- The cushion that a pool ball rebounds from, along half of one long side.
- Balls are 57.15 mm across. The finished nose must stand 36 mm above the bed.
- Datum: finished nose line, midway between the side pocket's centre and the nose line of the end cushion, 559 mm from each; y outward, z up from the bed.
- Sits against a wooden face that runs from y = 32, z = 42 down to y = 17, z = 1.
- 1 mm of cloth is stretched over it.
- Finished nose ends at x = -489 by a side pocket (jaw at 103 degrees) and x = 469 by a corner pocket (142 degrees). Both jaws lean 14 degrees, the top overhanging.
- Each end also gets a 3 mm facing under the cloth.
- Lively, even rebound along the whole length, for years, in heated rooms.
- 600 a year; other cushions on the table differ only at their ends.

Even rebound along the length asks for one constant section. The cushion is therefore cut from natural rubber profile of the K-66 type. A mould for each length would cost more and give nothing, since only the end cuts differ.

The nose stands at 36 / 57.15 = 63 per cent of the ball's height, above its centre, so the ball is not made to hop. Its bare radius is 3 mm, which the cloth makes 4 mm.

The flat back is 30 mm high and is glued to the upper part of the seat. Below it the underside slopes forward to the nose and stays clear of the bed, so the rubber can give.

Both ends are cut 4 mm inside the finished jaws: 3 mm for the facing and 1 mm for the cloth. The top is the longest edge, so each jaw leans over the ball.

CAD program (CadQuery, mm):

```python
"""Right cushion."""

from math import acos, atan2, cos, degrees, hypot, radians, sin, sqrt
import cadquery as cq

CLOTH = 1
HALF = 559  # half the playing width, and half of each rail's span
CUSHION_W = 51
RAIL_T = 43
ENDS = {"Left": ("corner", "tongue"), "Right": ("groove", "corner"), "End": ("corner", "corner")}
NOSE_H, NOSE_R = 36, 4  # the nose stands at 63% of the standard 57.15 pool ball
CROWN, TOE = (32, RAIL_T - CLOTH), (17, CLOTH)  # top and bottom of the rubber's seat
CUSHION_BACK = 30  # height of the K-66 profile, whose faces are drawn flat
FACING_T = 3
CORNER_MOUTH, CORNER_JAW, SIDE_MOUTH, SIDE_JAW, JAW_LEAN = 127, 142, 140, 103, 14  # regulation pockets


def jaw(side, end, depth):
    """The plane of a pocket's jaw, that deep under the cloth's face."""
    setback, angle = (CORNER_MOUTH / sqrt(2), CORNER_JAW) if end == "corner" else (SIDE_MOUTH / 2, SIDE_JAW)
    a, lean = radians(angle), radians(JAW_LEAN)
    normal = (side * sin(a) * cos(lean), cos(a) * cos(lean), -sin(lean))
    plane = cq.Plane((side * (HALF - setback), 0, NOSE_H), xDir=(cos(a), -side * sin(a), 0), normal=normal)
    return cq.Workplane(plane).workplane(offset=-depth)


def nose_section(*back):
    """A section that runs from the points at its back, top first, round the cushion's nose."""
    r = NOSE_R - CLOTH
    top, bottom = [(y - NOSE_R, z - NOSE_H) for y, z in (back[0], back[-1])]
    start = degrees(atan2(top[1], top[0]) + acos(r / hypot(*top)))
    end = degrees(atan2(bottom[1], bottom[0]) - acos(r / hypot(*bottom))) + 360

    def on_nose(angle):
        return (NOSE_R + r * cos(radians(angle)), NOSE_H + r * sin(radians(angle)))

    section = cq.Workplane("YZ").moveTo(*on_nose(start)).threePointArc(on_nose((start + end) / 2), on_nose(end))
    for point in reversed(back):
        section = section.lineTo(*point)
    return section.close()


def between_jaws(section, hand, depth):
    length = section.extrude(HALF + CUSHION_W, both=True)
    for side, end in zip((-1, 1), ENDS[hand]):
        length = length.cut(jaw(side, end, depth).rect(HALF, HALF).extrude(HALF))
    return length


def cushion_section():
    dy, dz = TOE[0] - CROWN[0], TOE[1] - CROWN[1]
    scale = CUSHION_BACK / hypot(dy, dz)
    return nose_section(CROWN, (CROWN[0] + dy * scale, CROWN[1] + dz * scale))


hand = "Right"

result = between_jaws(cushion_section(), hand, CLOTH + FACING_T)
```
